An outdoor electrical cabinet takes its feeder, a cable 27 mm thick, up through the floor, and a clip holds the cable to the back wall just above. This part carries the clip. Taking the wall's inner face and the cable's upright axis as datums, the axis stands 38.5 mm off the wall and the clip's flat seat 22 mm off it. The clip covers the seat from 16.5 mm on one side of the axis to 32.5 mm on the other, where its M6 bolt enters from the front, 25 mm from the axis, and reaches 8.4 mm behind the seat. Nobody can get a hand or spanner behind the seat. The cable may be pulled along its axis with 200 N. The wall is 1.5 mm stainless steel 304, in damp air at -25 to 55 °C, and must not be pierced. 200 are needed a year.

The wall can't be pierced, so the part is welded on, and the same stainless 304 suits both the weld and the damp. A strip of 1.5 mm sheet, laser-cut and bent four times, makes a bridge 22 mm high with a 15 mm foot at each end for spot welds.

The bridge is 80 mm long. Between its bends 74 mm stays flat, which covers the clip on both sides of the axis. The 8.7 mm hole, 25 mm from the middle, takes a pressed-in M6 nut, so the bolt needs no second spanner. There is 20.5 mm of room under the top for a bolt that reaches 8.4 mm.

The strip is 30 mm wide along the cable, so its legs meet the pull edge-on. The moment is 200 N × 38.5 mm = 7.7 N·m. Two legs of 30 × 1.5 mm have a section modulus of 450 mm³, which gives 17 MPa.

CAD program (OpenSCAD, mm):

```openscad
// Cable bracket. Brings the clip into line with the feeder's gland in the floor.
// It is drawn lying on its back: z = 0 is the wall's inner face, and the cable runs along y, over x = 0

$fn = 96;

SKIN = 1.5;
CLINCH_HOLE = 8.7;  // M6
BODY_D = 400;
SUPPLY_GLAND = [-255, 360];
BRIDGE_FOOT = 15;
CLIP_D = 27;  // the cable's thickness
CLIP_W = 15;
CLIP_T = 1;
CLIP_LINER = 2;
CLIP_BOLT = 25;
CLIP_R = CLIP_D / 2 + CLIP_LINER + CLIP_T;
CLIP_SPAN = 80;  // of its bracket
CLIP_STAND = BODY_D - SKIN - SUPPLY_GLAND[1] - CLIP_R;
eps = 0.01;

function way(a, b) = (b - a) / norm(b - a);
function left(w) = [-w[1], w[0]];

// Points of the bend at corner p between the ways a and b, on the face at depth u in the sheet
function bend(p, a, b, t, u) =
    let (
        turn = atan2(cross(a, b), a * b),
        d = turn > 0 ? 2 * t : -t,
        centre = p + (left(a) + left(b)) * d / (1 + a * b),
        start = atan2(a[1], a[0]) + 90,
        steps = ceil($fn * abs(turn) / 360)
    )
    [for (i = [0:steps])
        let (angle = start + turn * i / steps)
        centre - (d - u) * [cos(angle), sin(angle)]];

// One face of the folded sheet, at depth u
function face(corners, t, u) =
    let (
        last = len(corners) - 1,
        ways = [for (k = [0:last - 1]) way(corners[k], corners[k + 1])]
    )
    [
        corners[0] + u * left(ways[0]),
        for (k = [1:last - 1]) each bend(corners[k], ways[k - 1], ways[k], t, u),
        corners[last] + u * left(ways[last - 1])
    ];

// Section of a folded sheet that lies to the left of the line through the corners; inside bend radius t.
module folded(t, corners) {
    near = face(corners, t, 0);
    far = face(corners, t, t);
    polygon(concat(near, [for (i = [len(far) - 1:-1:0]) far[i]]));
}

// A strip folded to a bridge along x, with a foot at each end for spot welds.
module hat(span, high, wide) {
    x = span / 2;
    foot = span / 2 + BRIDGE_FOOT;
    end = foot + eps;
    intersection() {
        rotate([90, 0, 0])
            linear_extrude(wide + 2 * eps, center = true)
                folded(SKIN, [[end, SKIN], [x, SKIN], [x, high], [-x, high], [-x, SKIN], [-end, SKIN]]);
        // outline with rounded foot corners
        translate([0, 0, -eps])
            linear_extrude(high + 2 * eps)
                offset(r = 3)
                    square([2 * foot - 6, wide - 6], center = true);
    }
}

module bracket() {
    difference() {
        hat(CLIP_SPAN, CLIP_STAND, 2 * CLIP_W);
        translate([CLIP_BOLT, 0, -eps])
            cylinder(d = CLINCH_HOLE, h = CLIP_STAND + 2 * eps);
    }
}

bracket();
```
